Could you take the swivelling holder of a robot vacuum's front caster? Measure from the swivel axis, at floor level.

It holds a barrel roller, 26 mm in diameter and 22 wide, on a loose steel axle of 3 × 30 mm. The axle is 13 mm up and 7.5 mm off the swivel axis. The owner must be able to pull the roller out by hand to clear hair. The holder is fixed to a steel stem, knurled to 4.3 mm from z 27.6 to 34.5, with a 6.5 mm head below that, and the stem turns in the chassis. All of it turns in a round well of radius 22.1 at the mouth and 21.6 at its ceiling, z 35. That ceiling takes the load, about 9 N. The underside meets door sills and carpet edges from any direction. Expect dust and hair. 30,000 a year.

The cup rubs on the chassis, grips an axle by snapping and must not need oil, so it is acetal, injection moulded.

The axle sits in a 3.1 mm seat behind a throat of 2.7 mm, so it snaps past 0.15 mm on each side. The floor's load pushes it into the seat, and the clips only carry the roller when the robot is lifted. The roller's room leaves at least 0.5 mm at each end and 1.6 above, or 1.2 at the stem's head, which hangs into it.

Outside, the cup is a bowl of radius 21 that curves down to z 6, so that it can slide up on sills and carpet edges. On one side the roller's room opens through the wall, and there the roller meets them. The bowl's wall is 1.8 mm. On top, an 8 mm boss bears against the well's ceiling. Spread over its whole face, about 36 mm², 9 N would be 0.25 MPa. But the roller stands 7.5 mm off the axis and the boss reaches only 4, so the cup tips within the stem's play and bears on the boss's edge. On a tenth of the face that is 2.5 MPa, still little for acetal that turns slowly. The stem takes the rest of the tipping moment, 9 N × 3.5 mm or about 32 N mm, in its hole in the chassis. The stem's bore is 4.12 mm, 0.18 less than the knurl, and its head lies under the boss, so the cup cannot pull off downward.

The part in CadQuery (millimetres):

```python
"""Caster cup."""

import math
import cadquery as cq

THIN = 1.8
DRAFT = 0.5
KNURL = 0.18  # how much a knurl's crests are larger than their hole
CASTER_R = 21
CASTER_TRAIL = 7.5
CASTER_ROLLER_D, CASTER_ROLLER_W, CASTER_WELL = 26, 22, 35
STEM_D = 4.3
FLOOR = 5  # the drafted features start here, just below the bowl


def lean(height, draft=DRAFT):
    return height * math.tan(math.radians(draft))


def cone(r, z0, z1, at=(0, 0)):
    """A round boss of radius r at z0, leaning in by the draft up to z1."""
    height = z1 - z0
    return cq.Workplane(obj=cq.Solid.makeCone(r, r - lean(height), height, cq.Vector(*at, z0)))


def caster_bowl(inset):
    r = CASTER_R - inset
    return (
        cq.Workplane("XZ")
        .moveTo(0, 6 + inset)
        .lineTo(7, 6 + inset)
        .threePointArc((16 - inset * 0.6, 9 + inset * 0.8), (r, 17))
        .lineTo(r + lean(3), 20)
        .lineTo(0, 20)
        .close()
        .revolve(360, (0, 0, 0), (0, 1, 0))
        .rotate((0, 0, 0), (0, 0, 1), 100)
    )


half, z = CASTER_ROLLER_W / 2 + 0.5, CASTER_ROLLER_D / 2


def caster_room(by, top):
    """The roller's room, grown by a wall, true to size at its top and wider below."""
    grow = by + lean(top - FLOOR)
    block = (
        cq.Workplane("XY", origin=(0, -10, FLOOR))
        .rect(2 * (half + grow), 40 + 2 * grow)
        .extrude(top - FLOOR, taper=DRAFT)
    )
    return block.intersect(cone(22 + grow, FLOOR, top, (0, z + 0.8 - CASTER_TRAIL - 22)))


# bowl
cup = caster_bowl(0).cut(caster_bowl(THIN))

# housing around the roller
inner_bowl = caster_bowl(0.5)
envelope = inner_bowl.union(cone(CASTER_R - 0.2, 20, 30))
cup = cup.union(caster_room(1.5, 29.2).intersect(envelope))

# blocks beside the roller, for the axle
block_h = 16.2 - FLOOR
for side in (-1, 1):
    block = (
        cq.Workplane("XY", origin=(side * (half + 16.8) / 2, -CASTER_TRAIL, FLOOR))
        .rect(16.8 - half + 2 * lean(block_h), 6.2 + 2 * lean(block_h))
        .extrude(block_h, taper=DRAFT)
    )
    cup = cup.union(block.intersect(inner_bowl))

# stem boss
cup = cup.union(cone(4, 29, CASTER_WELL - 0.1))

# room for the roller
cup = cup.cut(caster_room(0, 27.6))

# clip for the axle
clip = (
    cq.Workplane("YZ", origin=(0, -CASTER_TRAIL, 0))
    .moveTo(-1.35, 4)
    .lineTo(1.35, 4)
    .lineTo(1.35, z - 0.76)
    .threePointArc((0, z + 1.55), (-1.35, z - 0.76))
    .close()
    .extrude(15.2, both=True)
)
cup = cup.cut(clip)

# stem hole
stem_hole = cq.Workplane("XY", origin=(0, 0, 27)).circle((STEM_D - KNURL) / 2).extrude(CASTER_WELL - 27)
cup = cup.cut(stem_hole)

result = cup
```
